A tracked undersea vehicle has four upright side frames. This member is the top chord of one. Distances run forward from the knee, where its centreline meets that of the rear strut.

- The rear strut, 50.8 mm deep and 25.4 mm wide, falls rearward at 13.2°. Its lower end is open, so the chord floods and drains through it.
- The front strut, of the same section, crosses the centreline at 1,430 mm and rises rearward at 41.6°. The chord ends against its rear face.
- Braces 25.4 mm wide meet the underside at 135, 384, 428, 832, 876 and 1,280 mm.
- A fixed 19.8 mm axle crosses the centreline at 90 mm. It has an M8 tapped hole, facing up in the chord's middle plane, to stop it turning.
- A lift hinge beam joins the side at 300 mm and can pull up with 6 kN.
- Sea water; welded frame; four a year.

The chord must carry 6 kN between two braces and meet struts at both ends. I use 50.8 × 25.4 mm aluminium 6061-T6 tube with a 3.2 mm wall, standing on edge. It matches the struts' section, so the welds run face to face.

The hinge load lies between the braces at 135 and 384 mm. Its moment is 6,000 × 84 × 165 / 249 = 334 N m. Divided by 5,470 mm³, that is 61 MPa. Beside a weld the alloy yields at about 115 MPa, which leaves a factor of 1.9.

The tube is sawn to 1,392 mm on its centreline. The front end is mitred 48.4° from square to lie against the strut. The rear is cut at 6.6°, half the knee's angle, so both tubes show the same face there.

A 20 mm hole through both side walls takes the axle with 0.2 mm of play. A 9 mm hole in the top wall lets an M8 screw reach the axle's thread.

The part in FreeCAD (millimetres):

```python
"""Top rail. X runs rearward along the centreline from the front strut's rear face, Y up; the knee is at X = 1,392."""

import math
import FreeCAD as App
import Part
from FreeCAD import Vector


def heading(a, b):
    return math.degrees(math.atan2(b[1] - a[1], b[0] - a[0]))


SQUARE = 50.8
NARROW = 25.4
THIN = 3.2
CLEAR = {3: 3.4, 4: 4.5, 5: 5.5, 6: 6.6, 8: 9, 10: 11, 12: 13.5}
TAB_RISE = 11.9
CLEAT_H = 25.4
BELT_INSIDE = 1.4
BELT_GRIP = BELT_INSIDE + TAB_RISE
WHEEL_D = 240
AXLE_Z = CLEAT_H + BELT_GRIP + WHEEL_D / 2
FRONT_IDLER = (395, AXLE_Z)
TOP_Z = 385
UPPER_FRONT, UPPER_REAR, DRIVE = (712, 440), (1990, TOP_Z), (2597, 264)
AXLE_HOLE = 20
LOCK_SCREW = 8
KNEE = (2080, TOP_Z)
FRONT_SLOPE, REAR_SLOPE = heading(FRONT_IDLER, UPPER_FRONT), heading(KNEE, DRIVE)


def on_front_strut(z):
    return (FRONT_IDLER[0] + (z - AXLE_Z) / math.tan(math.radians(FRONT_SLOPE)), z)


def axle_holes(x, lock_face):
    # x, face, d, both: drilled from that face, through one wall or both
    return [(x, "+Z", AXLE_HOLE, True), (x, lock_face, CLEAR[LOCK_SCREW], False)]


TOP_RAIL_Y = on_front_strut(TOP_Z)[0] + SQUARE / 2 / math.sin(math.radians(FRONT_SLOPE))

w, h, wall = SQUARE, NARROW, THIN  # along X, w along Y
length = KNEE[0] - TOP_RAIL_Y
mitres = (90 - FRONT_SLOPE, -REAR_SLOPE / 2)
holes = axle_holes(UPPER_REAR[0] - TOP_RAIL_Y, "+Y")


def drilled_from(x, face, both):
    """A hole's mouth, the way in and its depth."""
    way = -1 if face[0] == "+" else 1
    depth = wall + 1
    if face[1] == "Y":
        return Vector(x, -way * w / 2, 0), Vector(0, way, 0), w if both else depth
    return Vector(x, 0, -way * h / 2), Vector(0, 0, way), h if both else depth


first, last = (math.tan(math.radians(m)) * w / 2 for m in mitres)
outline = Part.makePolygon([
    Vector(-first, -w / 2, -h / 2),
    Vector(length - last, -w / 2, -h / 2),
    Vector(length + last, w / 2, -h / 2),
    Vector(first, w / 2, -h / 2),
    Vector(-first, -w / 2, -h / 2),
])
part = Part.Face(outline).extrude(Vector(0, 0, h))

bore = Part.makeBox(length + 2 * w, w - 2 * wall, h - 2 * wall, Vector(-w, wall - w / 2, wall - h / 2))
part = part.cut(bore)

for x, face, d, both in holes:
    mouth, way, depth = drilled_from(x, face, both)
    part = part.cut(Part.makeCylinder(d / 2, depth, mouth, way))

result = part
Part.show(result)
```
